On a laser welding head stands a square aluminium column, 40 mm wide, that carries the seam camera. I want a small cover over the filter's place, low on one flat side of it, against knocks and dust. It has to cover at least 16 mm of width on the centre line, from the head's flat top up to 24 mm. That top reaches 2 mm out past this side of the column. It need not seal. The column has one M3 thread for it, on the centre line, 20 mm above the head's top. It must not swing round when the screw is tightened or when a hose brushes it. It may stand out 5 mm with its screw aside. The whole head is close to the robot's payload, so keep it to a few grams. 300 a year.

One screw would normally let a plate turn. Here the column rises from a flat surface, so I let the plate's straight lower edge stand on it: 16 mm of edge between the corner radii stops any rotation, and no second screw or pin is needed.

The plate is 26 mm high and 20 mm wide, 2 mm more than asked at the top and at each side. Its single 3.4 mm hole is 20 mm above the lower edge, which leaves 6 mm to the top.

It is laser-cut from 2 mm aluminium sheet, 5052, deburred and left bare. That is stiff enough for a knock at this size and weighs 26 × 20 × 2 mm³ × 0.0027 = under 3 g. The corners have a 2 mm radius, so they don't snag hoses or fingers.

The model, in build123d:

```python
"""Filter cover, drawn lying down: x is the height above the head's top, y runs across from the centre line, and z points out from the column's side."""

import math
from typing import NamedTuple
from build123d import *

CLEARANCE = {3: 3.4, 4: 4.5, 5: 5.5, 6: 6.6, 8: 9, 10: 11, 12: 13.5, 16: 17.5}
CAP_HEAD = {3: 5.5, 4: 7, 5: 8.5, 6: 10, 8: 13, 10: 16, 12: 18, 16: 24}  # ISO 4762
HERE, CUT = Location(), Mode.SUBTRACT


class Bolts(NamedTuple):
    """Screws of one size: each seat is the face under a head, and grip is what lies between it and the thread."""

    size: int
    length: int
    grip: float
    seats: list

    def at(self, *frames):
        return self._replace(seats=[frame * seat for frame in frames for seat in self.seats])


FILTER_SIZE = (26, 20)
FILTER_T = 2
FILTER_BOLT = Bolts(3, 6, FILTER_T, [Pos(20, 0, FILTER_T)])


def block(x, y, z, at=HERE, mode=Mode.ADD, r=0):
    """A box between three pairs of sizes; r rounds its edges along z."""
    prism([(x[0], y[0], r), (x[1], y[0], r), (x[1], y[1], r), (x[0], y[1], r)], *z, at=at, mode=mode)


def spin(points, at=HERE, mode=Mode.ADD):
    """Revolves a closed profile of (diameter, z)."""
    with BuildSketch(Plane.XZ) as profile:
        Polygon(*[(d / 2, z) for d, z in points], align=None)
    solid = revolve(profile.sketch, Axis.Z, mode=Mode.PRIVATE)
    with Locations(*(at if isinstance(at, list) else [at])):
        add(solid, mode=mode)


def outline(corners, inset=0):
    """A sketch through corners (x, y, radius), drawn inset from them."""
    points = [Vector(x, y) for x, y, _ in corners]
    if sum(p.cross(q).Z for p, q in zip(points, points[1:] + points[:1])) < 0:
        points, corners = points[::-1], corners[::-1]
    arcs = []
    for before, p, after, (_, _, r) in zip(points[-1:] + points, points, points[1:] + points[:1], corners):
        a, b = (p - before).normalized(), (after - p).normalized()
        turn = math.atan2(a.cross(b).Z, a.dot(b))
        p += Vector(-a.Y - b.Y, a.X + b.X) * inset / (1 + a.dot(b))
        r = max(r - math.copysign(1, turn) * inset, 4) if inset else r
        arcs.append((p - a * r * math.tan(abs(turn) / 2), p + b * r * math.tan(abs(turn) / 2), a))
    with BuildSketch() as sketch:
        with BuildLine():
            for (start, end, way), (onward, _, _) in zip(arcs, arcs[1:] + arcs[:1]):
                if (end - start).length > 1e-6:
                    TangentArc(start, end, tangent=way)
                if (onward - end).length > 1e-6:
                    Line(end, onward)
        make_face()
    return sketch.sketch


def prism(shape, z0, z1, at=HERE, mode=Mode.ADD, draft=0, inset=0, edge=0):
    """Extrudes corners or a sketch from z0 to z1, narrowing by draft; edge rounds the far rim."""
    face = (outline(shape, inset) if isinstance(shape, list) else shape).faces()[0].moved(Pos(0, 0, z0))
    face = face if face.normal_at().Z * (z1 - z0) > 0 else -face
    solid = extrude(face, abs(z1 - z0), taper=draft, mode=Mode.PRIVATE).solid()
    if edge:
        solid = solid.fillet(edge, solid.edges().group_by(Axis.Z)[-1 if z1 > z0 else 0])
    with Locations(*(at if isinstance(at, list) else [at])):
        add(solid, mode=mode)


def clear(bolts, sink=0):
    """Clearance holes; sink is the depth of a counterbore above the seats."""
    d, head = CLEARANCE[bolts.size], CAP_HEAD[bolts.size] + 1
    spin([(0, -bolts.grip), (d, -bolts.grip), (d, 0)] + ([(head, 0), (head, sink), (0, sink)] if sink else [(0, 0)]), bolts.seats, CUT)


with BuildPart() as plate:
    block((0, FILTER_SIZE[0]), (-FILTER_SIZE[1] / 2, FILTER_SIZE[1] / 2), (0, FILTER_T), r=2)
    clear(FILTER_BOLT)

result = plate.part
```
